Behind the bed of a press brake two toothed belts drive the back gauge, and a cover has to keep falling scrap and fingers off their upper run between x -1100 and 1100; we build 300 machines a year. Seen from the bed's flat rear face and the pulleys' axis height, the belts run between 18 and 55 mm behind the bed and up to 33 mm above the axis. The belt nearer the bed slopes down to a servo motor's pulley at x -700, 180 mm below the axis. The motor's mounting plate, 120 mm wide and behind this pulley, comes up to 95 mm below the axis, and at this height the moving gauge stays at least 109 mm behind the bed.

Scrap falls from above and hands come from behind, so the cover needs a roof and a rear wall; the bed closes the front. One strip of 1.52 mm DC01 with two bends gives both, together with a flange to screw it on.

The roof lies 52 mm above the pulleys' axis, 19 mm over the belt. It reaches 85 mm back, 30 mm beyond the belts, and the moving gauge still passes with about 23 mm to spare. The wall hangs 142 mm down and ends 90 mm below the axis, 5 mm over the servo's plate, so it needs no cut-out. But the upper run of the servo's belt sinks below this edge from about x -913 on, and lies about 50 mm under it at x -760, where the plate begins to hide it: past a straight edge, fingers would reach the belt there from behind. So the wall hangs 70 mm deeper from x -980 to -760, and ends about 20 mm under the lowest point of this open stretch.

The flange rises 38 mm against the bed and has three 6.6 mm holes for M6 screws, 1000 mm apart. The cover is 2200 mm long and powder-coated.

The part in build123d (millimetres):

```python
"""Belt cover. y from the bed's back, negative behind it; z from the floor, with the pulleys' axis at 560."""

from build123d import *

X, Y, Z = Vector(1, 0, 0), Vector(0, 1, 0), Vector(0, 0, 1)
SHEET = 1.52
BELT_COVER_SCREWS = [(x, 635) for x in (-1000, 0, 1000)]


def at(point, z=Z, x=None):
    """A place whose own z, and x if given, point these ways."""
    z = Vector(z)
    return Location(Plane(origin=point, x_dir=(X if abs(z.X) < 0.9 else Y) if x is None else x, z_dir=z))


def outline(points):
    """A face from corners (u, v) or (u, v, radius)."""
    with BuildSketch() as sketch:
        Polygon(*[p[:2] for p in points], align=None)
        for u, v, radius in (p for p in points if len(p) > 2):
            fillet(sketch.vertices().sort_by_distance((u, v, 0))[0], radius)
    return sketch.face()


def folded(points, t, r=None):
    """The section of a bent sheet, which lies to the left of the path; inside radii are one thickness, or r."""
    path, r = [Vector(*p) for p in points], r or t
    ways = [(b - a).normalized() for a, b in zip(path, path[1:])]
    near, far = [], []
    for p, a, b in zip(path, [ways[0], *ways], [*ways, ways[-1]]):
        q, turn = p + Z.cross(a + b) * (t / (1 + a.dot(b))), a.cross(b).Z
        radii = ((), ()) if abs(turn) < 1e-9 else ((r + t,), (r,)) if turn > 0 else ((r,), (r + t,))
        near.append((p.X, p.Y, *radii[0]))
        far.append((q.X, q.Y, *radii[1]))
    return outline(near + far[::-1])


def along_x(face, x0, x1, mode=Mode.ADD):
    """Extrudes a face drawn in (y, z)."""
    extrude(Plane.YZ.offset(x0) * face, x1 - x0, dir=X, mode=mode)


def boss(points, way, d, length, mode=Mode.ADD):
    with Locations(*[at(p, way) for p in points]):
        Cylinder(d / 2, length, align=(Align.CENTER, Align.CENTER, Align.MIN), mode=mode)


def drill(points, way, d, depth):
    boss(points, way, d, depth, Mode.SUBTRACT)


with BuildPart() as cover:
    along_x(folded([(-85, 470), (-85, 612), (0, 612), (0, 650)], SHEET, 3.5), -1100, 1100)
    along_x(folded([(-85, 400), (-85, 470)], SHEET), -980, -760)  # the wall hangs deeper where the servo's belt slopes down
    drill([(x, 2, z) for x, z in BELT_COVER_SCREWS], -Y, 6.6, 4)

result = cover.part
```
